Two white lamps shine forward through the nose of a small quadcopter, and this part covers the opening in front of them. Coordinates are from the ground under the craft's centre: x sideways, y aft, z up, in mm.

The shell's outer nose line runs through (0, −57.4), (±8.5, −57), (±15.6, −56) and (±26.9, −46.3); its wall is 0.92 thick. The opening in it runs from z 38.1 up to z 43.2 and round the nose to x ±26. The part stands on a floor at z 38.1. Behind it, for 10 mm each side of centre, a rib 2.5 high follows the nose line 2.2 inside it.

The lamps are 3 mm LEDs pointing straight forward, with the front of their flanges at (±20.5, −43.6, 41) and domes reaching 4.15 further. They need holding in line, and their beams should leave undistorted. The inside of the craft should not be seen when they are off. It carries no load beyond a finger's touch. Yearly need: 300,000.

Light has to pass but the inside must stay hidden, so the lens is smoked polycarbonate, injection moulded.

It is a 1.1 mm band that follows the nose 0.15 mm behind the shell's wall. It rises to z 43.9, 0.7 mm above the opening, so the upper edge hides behind the brow. Shell, floor and rear rib trap it, and it needs no fastener. Its ends hide too: at the floor the opening's inner edge lies at x ±25.6, so a band that stopped at x ±25.3 would leave a slit up to 0.3 mm wide at each end, which shows the inside from straight ahead. The band therefore runs on round the shell's corners to x ±26, 0.4 mm past that edge.

Thirteen shallow ribs, 1 mm wide at 2.4 mm pitch, break up the view inside. They end at x ±15, short of the lamps. Where the lamps stand, the band is turned 41° from square to their beams. Of even thickness it would only shift a beam by 0.3 mm, but with a socket's square end behind it the slant would make a wedge, past polycarbonate's critical angle of 39°, that throws the beam back inside. So each lamp has a sunk, flat eye square to its beam.

Behind each eye a socket of 3.1 mm bore and 4.3 mm depth takes the LED up to its flange and aims it. Both sockets point straight forward, so the mould opens along them and needs no slides.

The part in CadQuery (millimetres):

```python
"""Nose lens. A smoked, ribbed band behind the nose window. Each lamp's socket ends in a sunk, flat eye that stands square to the beam."""

import math
import cadquery as cq

WALL = 0.92
DRAFT = 1.0
PLAY, SLIP, SNUG = 0.2, 0.1, 0.05  # clearance of what moves, of what is only put in, and of what locates
RIM_Z = 38.1
NOSE = [(0, -57.4), (8.5, -57), (15.6, -56), (26.9, -46.3)]
SHOULDER = [(30.1, -14.8), (27.2, -11.6), (19.8, -6.2), (16.9, 2)]
BROW_Z, LENS_TOP, LENS_END_Y, LENS_WALL, LENS_GAP = 43.2, 43.9, -47, 1.1, 0.15
LAMP_AT = (20.5, -43.6, 41)
LAMP_D = 3
LAMP_TUBE_D = 5.2
LAMP_POCKET, LENS_RIB, LENS_RIB_PITCH, LENS_RIBS = 4.3, (1, 0.3), 2.4, 13


def both_sides(half):
    """A whole outline from its +x half."""
    return [*half, *((-x, y) for x, y in reversed(half) if x)]


def nose_block(inset, top=LENS_TOP):
    """The nose's plan, drawn in by inset, from the rim up to top."""
    return (
        cq.Workplane("XY", origin=(0, 0, RIM_Z))
        .polyline(both_sides([*NOSE, SHOULDER[0]]))
        .close()
        .offset2D(-inset, "intersection")
        .extrude(top - RIM_Z)
    )


def turned_pair(profile):
    """The points (r, y) revolved about each lamp's beam."""
    return (
        cq.Workplane("XY", origin=LAMP_AT)
        .polyline(profile)
        .close()
        .revolve(360, (0, 0), (0, 1))
        .mirror("YZ", union=True)
    )


front = WALL + LENS_GAP
slope = math.tan(math.radians(DRAFT))

# the ends hide behind the opening's edges, at x 25.6
window = cq.Workplane("XY", origin=(-26, -60, RIM_Z)).box(
    52, LENS_END_Y + 2.4 + 60, LENS_TOP - RIM_Z, centered=False
)
band = nose_block(front).cut(nose_block(front + LENS_WALL)).intersect(window)

rib_top = BROW_Z - PLAY
ribs = (
    cq.Workplane("XY", origin=(0, NOSE[0][1], RIM_Z))
    .rarray(LENS_RIB_PITCH, 1, LENS_RIBS, 1)
    .rect(LENS_RIB[0], 10)
    .extrude(rib_top - RIM_Z)
    .intersect(nose_block(front - LENS_RIB[1], rib_top))
    .cut(nose_block(front + LENS_WALL / 2))
)

socket_r = (LAMP_TUBE_D + 0.2) / 2
sockets = turned_pair(
    [(0, -9), (socket_r, -9), (socket_r - 9 * slope, 0), (0, 0)]
).intersect(nose_block(front + LENS_WALL / 2))

r = (LAMP_D + SLIP) / 2
pockets = turned_pair(
    [(0, 0), (r + 0.2, 0), (r, -0.3), (r - SNUG, -LAMP_POCKET), (0, -LAMP_POCKET)]
)

eye_y = -LAMP_POCKET - LENS_WALL
eyes = turned_pair([(0, eye_y), (r, eye_y), (r + (eye_y + 10) * slope, -10), (0, -10)])

result = band.union(ribs).union(sockets).cut(pockets).cut(eyes)
```
